Every arm of our hexacopter starts in this mount. Datum: the arm's axis, with radius taken from the body's centre.

It stands between two plates whose faces lie 22 mm above and below the axis and end at radius 200. Their 3.2 mm holes are 18 mm either side of the axis, at radii 182 and 192 in both; the upper ones at 182 only let a key through to the cap's screws. Body walls leave 44 mm of width.

The arm is a carbon tube, 30 × 28 mm, ground 0 to 0.05 mm undersize. Its inner end lies at radius 159, and a level 3.1 mm hole crosses it at radius 168. A separate cap, 9 mm long, presses it down at radius 182 with two M3 screws, 18 mm either side, 1 kN each. Motor leads with a 10 × 5.2 mm plug pass through.

The rotor lifts 49 N at radius 700. The tube must not rock, turn or pull out. 1,200 a year.

Rocking decides the length. About the tube's inner end the rotor makes 49 × 0.541 = 26.5 N m. The cap's 2 kN acts 23 mm from that end, which resists 46 N m. A seat ending 5 mm behind the screws would resist only 10 N m.

So the piece, milled from 6061-T6, is a 20 mm block with a full ring at its mouth and a saddle for the cap, and runs on inward as a barrel. The seat is 38 mm long and 30.05 mm in bore. It ends on a shoulder with a 25 mm hole for the leads. Two rivets through the barrel stop turning and pulling out.

The arm's moment has to pass round the open saddle. I keep its floor 0.5 mm over the axis and give its roots a 3 mm radius. I still estimate 195 MPa there at full thrust, so it needs a fatigue test.

The posts at each side, 43 mm over all, take the plate screws and so also space the plates.

The part in OpenSCAD (millimetres):

```openscad
// Root clamp. Z runs out along the arm, with z = 0 at radius 177; Y is up. Behind the outer ring lies a saddle for the cap, and behind that the barrel.

$fn = 96;
eps = 0.01;

M3 = 3;
M3_CORE = 2.5;
TAP_DEPTH = 7.5;
CORE_DEPTH = 9;
DRILL_POINT = 118;
LEAD_IN = 0.5;
BODY_GAP = 44;
ARM_D = 30;
SLIP = 0.05;  // the tubes come ground, 0 to 0.05 under size
SOCKET_WALL = 2;
RIVET_HOLE = 3.1;
PILOT_HOLE = 2.5;  // spare rivet holes
CLAMP_L = 20;
CLAMP_W = 43;
CLAMP_RING = 35;
CLAMP_POST = 7;
CLAMP_FILLET = 3;
CLAMP_STEP = 10;
CLAMP_SCREW_X = 18;
CLAMP_SCREW_Z = [5, 15];
CLAMP_WAIST_W = 36;
CLAMP_WAIST_H = 22;
CLAMP_WAIST_CORNER = 2;
SADDLE_Y = 0.5;
SADDLE_ROOT = 3;
SADDLE_RUN = 1;
TAIL_L = 20;
TAIL_SHOULDER = 2;
TAIL_BORE = 25;
TAIL_RIVET_AT = 9;
CABLE_BEVEL = 1;
BOX_W = 44;
STUB_SEAT = TAIL_SHOULDER - TAIL_L;

// A blind M3 hole with its drill point, down from z = 0.
module tapped_hole(thread = TAP_DEPTH, drilled = CORE_DEPTH) {
    point = M3_CORE / 2 / tan(DRILL_POINT / 2);
    rotate_extrude()
        polygon([
            [0, eps], [0, -drilled - point], [M3_CORE / 2, -drilled],
            [M3_CORE / 2, -thread], [M3 / 2, -thread], [M3 / 2, eps]
        ]);
}

// The bore for a tube, with its lead-in, from z = 0 up to the mouth.
module tube_seat(tube, depth) {
    r = (tube + SLIP) / 2;
    rotate_extrude()
        polygon([
            [0, 0], [r, 0], [r, depth - LEAD_IN], [r + LEAD_IN, depth],
            [r + LEAD_IN, depth + eps], [0, depth + eps]
        ]);
}

module cross_hole(d, z) {
    translate([0, 0, z])
        rotate([90, 0, 90])
            cylinder(d = d, h = 2 * BOX_W, center = true);
}

module clamp_outline() {
    offset(r = -CLAMP_FILLET) offset(delta = CLAMP_FILLET) {
        circle(d = CLAMP_RING);
        for (side = [-1, 1])
            translate([side * (CLAMP_W - CLAMP_POST) / 2, 0])
                square([CLAMP_POST, BODY_GAP], center = true);
    }
}

module waist() {
    for (side = [-1, 1])
        translate([side * (CLAMP_WAIST_W / 2 + CLAMP_POST), 0, CLAMP_STEP - SADDLE_RUN])
            linear_extrude(CLAMP_L)
                offset(r = CLAMP_WAIST_CORNER) offset(delta = -CLAMP_WAIST_CORNER)
                    square([2 * CLAMP_POST, CLAMP_WAIST_H], center = true);
}

// Side view: sketch x is Y, sketch y is Z.
module saddle() {
    rotate([90, 0, 90])
        linear_extrude(2 * CLAMP_W, center = true)
            translate([SADDLE_Y, -SADDLE_RUN])
                offset(r = SADDLE_ROOT) offset(delta = -SADDLE_ROOT)
                    square([BODY_GAP, CLAMP_STEP + SADDLE_RUN]);
}

module tail_bore() {
    translate([0, 0, -TAIL_L - eps]) {
        cylinder(d = TAIL_BORE, h = TAIL_L);
        cylinder(r1 = TAIL_BORE / 2 + CABLE_BEVEL + eps, r2 = TAIL_BORE / 2, h = CABLE_BEVEL + eps);
    }
}

module screw_holes() {
    inner = CLAMP_SCREW_Z[0];
    outer = CLAMP_SCREW_Z[1];
    for (x = [CLAMP_SCREW_X, -CLAMP_SCREW_X]) {
        translate([x, BODY_GAP / 2, outer]) rotate([-90, 0, 0]) tapped_hole();
        translate([x, SADDLE_Y, inner]) rotate([-90, 0, 0]) tapped_hole();
        translate([x, -BODY_GAP / 2, outer]) rotate([90, 0, 0]) tapped_hole();
        translate([x, -BODY_GAP / 2, inner]) rotate([90, 0, 0])
            tapped_hole(drilled = BODY_GAP / 2 + SADDLE_Y);
    }
}

module clamp() {
    difference() {
        union() {
            linear_extrude(CLAMP_L) clamp_outline();
            translate([0, 0, -TAIL_L])
                cylinder(r = ARM_D / 2 + SOCKET_WALL, h = TAIL_L + eps);
        }
        waist();
        saddle();
        translate([0, 0, STUB_SEAT]) tube_seat(ARM_D, CLAMP_L - STUB_SEAT);
        tail_bore();
        cross_hole(RIVET_HOLE, STUB_SEAT + TAIL_RIVET_AT);
        screw_holes();
        cross_hole(PILOT_HOLE, CLAMP_SCREW_Z[1]);
    }
}

clamp();
```
